The rear end of a sliding aluminium arm needs closing, so that nobody touches the motor inside and the arm's top cover cannot slide out.

Measure from the middle of the arm's end face. The arm is 76 mm wide and 78 mm high with 2 mm outside corners. Two M4 screw ports, threaded 11 mm deep, are at 31.5 mm left and right, 29.2 mm up. The cover is a loose sheet, 70 mm wide and 1.5 mm thick, lying in grooves with its underside 35.5 mm up. It ends 0.2 mm inside the end face. When the arm hits its end stop, the sheet pushes out with about 10 N.

The part may lengthen the arm by 12 mm. It is seen from behind in a laboratory and wiped with alcohol. One per machine, 400 a year.

I mould a shallow ABS cap, 76 x 78 mm, with 2 mm walls, 1° of draft and a crown that falls from 10 mm at mid-height to 8 mm at top and bottom. The four corners are rounded 1 mm inside and 3 mm outside, which keeps the wall even there. Round the crown's rim only the inside is rounded: the outside edge is drawn sharp, with 3.2 mm of plastic across it. It needs a 1 mm radius before the tool is cut, because hands wipe over it.

The cover is the one thing that loads it. The cap's 2 mm top wall begins 37 mm up, just where the sheet's upper face is, so the wall alone would miss it. Two ribs, 38 mm apart and 1.2 mm thick, hang 3 mm below that wall and stand across the sheet's end. They are thinner than the wall, to avoid sink marks on the outside, and easily take 5 N each.

Each M4 screw sits in a boss that reaches the arm's end face, with 3 mm of plastic under a sunken head. All shapes draw in one direction, so a two-part tool without slides will do for 400 a year.

The part in build123d (millimetres):

```python
"""Arm cap. The origin is the middle of the arm's end face; y points up, and z out of the arm."""

from functools import cache
from build123d import *

STANDING = (Align.CENTER, Align.CENTER, Align.MIN)
CLEARANCE = {2.5: 2.9, 3: 3.4, 4: 4.5, 5: 5.5}  # ISO 273 medium holes
COUNTERBORE = {2.5: 5.2, 3: 6.2, 4: 7.6, 5: 9.5}
HEAD_X = -5  # the arm's middle in the whole machine's coordinates; the cap's shape does not depend on it
BEAM_D = 100
CAP_T, CAP_CROWN, CAP_WALL, CAP_SEAT, CAP_DRAFT = 10, 2, 2, 3, 1
CAP_FILLET = CAP_WALL / 2  # inside, where the walls meet each other and the crown
ARM_L = 530
ARM_W = 76
ARM_Z = 296
ARM_TOP = 374
ARM_PORT = (31.5, 364.2)


def head(u, y, z):
    return Vector(HEAD_X + u, y, z)


ARM_CAP_AT = head(0, ARM_L, (ARM_Z + ARM_TOP) / 2)


def crowned(section, height, inset):
    """A drafted block on a section about the origin, whose top is an arc over that height."""
    radius = (height**2 / 4 + CAP_CROWN**2) / (2 * CAP_CROWN)
    with BuildPart() as block:
        extrude(section, CAP_T, taper=CAP_DRAFT)
        with Locations((0, 0, CAP_T - radius)):
            Cylinder(radius - inset, 2 * BEAM_D, rotation=(0, 90, 0), mode=Mode.INTERSECT)
    return block.part


def cap_shell(outside, inside, height, screws, ribs=None):
    """A moulded cap on z = 0, rounded inside, with a sunk boss for each screw."""
    skin, hollow = crowned(outside, height, 0), crowned(inside, height, CAP_WALL)
    with BuildPart() as room:
        add(hollow)
        fillet(room.edges().filter_by(lambda edge: edge.center().Z > CAP_FILLET), CAP_FILLET)
        with Locations(*screws):
            Cone(COUNTERBORE[4] / 2 + 1.6, COUNTERBORE[4] / 2 + 1.8, CAP_T, align=STANDING, mode=Mode.SUBTRACT)
        if ribs:
            extrude(ribs, CAP_T, taper=-CAP_DRAFT, mode=Mode.SUBTRACT)
    with BuildPart() as cap:
        add(skin)
        add(room.part, mode=Mode.SUBTRACT)
        add(cap_pins(screws), mode=Mode.SUBTRACT)
    return cap.part


def cap_pins(screws):
    with BuildPart() as pins:
        with Locations(*screws):
            Cone(CLEARANCE[4] / 2, CLEARANCE[4] / 2 + 0.05, CAP_SEAT, align=STANDING)
            with Locations((0, 0, CAP_SEAT)):
                Cone(COUNTERBORE[4] / 2, COUNTERBORE[4] / 2 + 0.15, CAP_T, align=STANDING)
    return pins.part


def arm_cap_plan():
    """Two ribs under the top wall shut the arm's cover in."""
    height = ARM_TOP - ARM_Z
    outside, inside = RectangleRounded(ARM_W, height, CAP_WALL + CAP_FILLET, mode=Mode.PRIVATE), Rectangle(ARM_W - 2 * CAP_WALL, height - 2 * CAP_WALL, mode=Mode.PRIVATE)
    with BuildSketch() as ribs:
        with Locations((0, height / 2 - CAP_WALL)), GridLocations(ARM_W / 2, 1, 2, 1):
            RectangleRounded(0.6 * CAP_WALL, 6, 0.4)
    return outside, inside, height, [(side * ARM_PORT[0], ARM_PORT[1] - ARM_CAP_AT.Z) for side in (-1, 1)], ribs.sketch


@cache
def make_arm_cap():
    return cap_shell(*arm_cap_plan())


result = make_arm_cap()
```
